The electrics of a mobile robot are reached through a door that fills a 204 x 380 mm opening, flush with a 1.5 mm skin, and swings out by 90°. Measured from the opening's centre, two concealed hinges with steel weld-on leaves sit near the right edge at heights of -138 and +138, and a quarter-turn latch, with a 17.2 x 70 mm body and M4 screws 88 mm apart, sits at x = -68. An 80 mm filter fan of 130 g hangs inside at a height of +126 on four M3 studs, 90 mm apart across and 106 up, and needs air through the door but no open gap a finger could enter. We need 100 a year.

The hinges decide the material. Their leaves are steel and are welded on, so the door is steel too, 1.5 mm thick and about 0.8 kg. It stays flat and is cut by laser in one pass, then coated after welding.

At 200 x 376 mm it leaves 2 mm all round, enough to swing without touching. Air passes through five slots, 84 x 6 mm at a 14 mm pitch, centred on the fan. A 6 mm slot keeps fingers out, and the 8 mm bars between keep the panel stiff.

The latch's opening is 18 x 72 mm, with two 4.5 mm holes 88 mm apart for its screws. Four 3 mm holes take studs that are clinched flush and coated over, so no screw heads show outside and the fan can be changed from within.

The part in FreeCAD (millimetres):

```python
"""Door, drawn where it stands on the robot: z is the height above the ground, the opening's centre is at x = 0, z = 568, and the outer face at y = -300."""

import FreeCAD as App
import Part
from FreeCAD import Vector

HALF_W = 300
SKIN = 1.5
DOOR_Z = 568
DOOR_H = 376
DOOR_W = 200
VENT_W, VENT_PITCH = 6, 14
DOOR_VENT = (84, 5)
DOOR_VENT_Z = 694
LATCH_X = -68
LATCH_CUT = (18, 72)
LATCH_SCREW = 44
FAN_STUD = (90, 106)
CLEARANCE = {2.5: 2.9, 3: 3.4, 4: 4.5, 5: 5.5, 6: 6.6, 8: 9, 10: 11, 12: 13.5}


def grid(dx, dz, z=0):
    return [(sx * dx / 2, z + sz * dz / 2) for sx in (1, -1) for sz in (1, -1)]


def rounded_plate(x, z, w, h, r):
    """A plate as thick as the skin, centred on x, z, with its corners rounded."""
    plate = Part.makeBox(w, SKIN, h, Vector(x - w / 2, -HALF_W, z - h / 2))
    return plate.makeFillet(r, [e for e in plate.Edges if e.BoundBox.YLength > SKIN / 2])


def slot(x, z, length, width):
    """A level slot through the skin, centred on x, z; length is overall."""
    r = width / 2
    a = length / 2 - r
    y = -HALF_W
    outline = [
        Part.LineSegment(Vector(x - a, y, z - r), Vector(x + a, y, z - r)),
        Part.Arc(Vector(x + a, y, z - r), Vector(x + a + r, y, z), Vector(x + a, y, z + r)),
        Part.LineSegment(Vector(x + a, y, z + r), Vector(x - a, y, z + r)),
        Part.Arc(Vector(x - a, y, z + r), Vector(x - a - r, y, z), Vector(x - a, y, z - r)),
    ]
    return Part.Face(Part.Wire([c.toShape() for c in outline])).extrude(Vector(0, SKIN, 0))


def hole(x, z, d):
    """A drilled hole through the skin."""
    return Part.makeCylinder(d / 2, SKIN, Vector(x, -HALF_W, z), Vector(0, 1, 0))


FAN_STUDS = grid(*FAN_STUD, DOOR_VENT_Z)  # clinched flush and coated over

door = rounded_plate(0, DOOR_Z, DOOR_W, DOOR_H, 2)

cuts = [
    slot(0, DOOR_VENT_Z + (i - (DOOR_VENT[1] - 1) / 2) * VENT_PITCH, DOOR_VENT[0], VENT_W)
    for i in range(DOOR_VENT[1])
]
cuts.append(rounded_plate(LATCH_X, DOOR_Z, *LATCH_CUT, 2))
cuts += [hole(LATCH_X, DOOR_Z + s * LATCH_SCREW, CLEARANCE[4]) for s in (1, -1)]
cuts += [hole(x, z, 3) for x, z in FAN_STUDS]

result = door.cut(cuts)
Part.show(result)
```
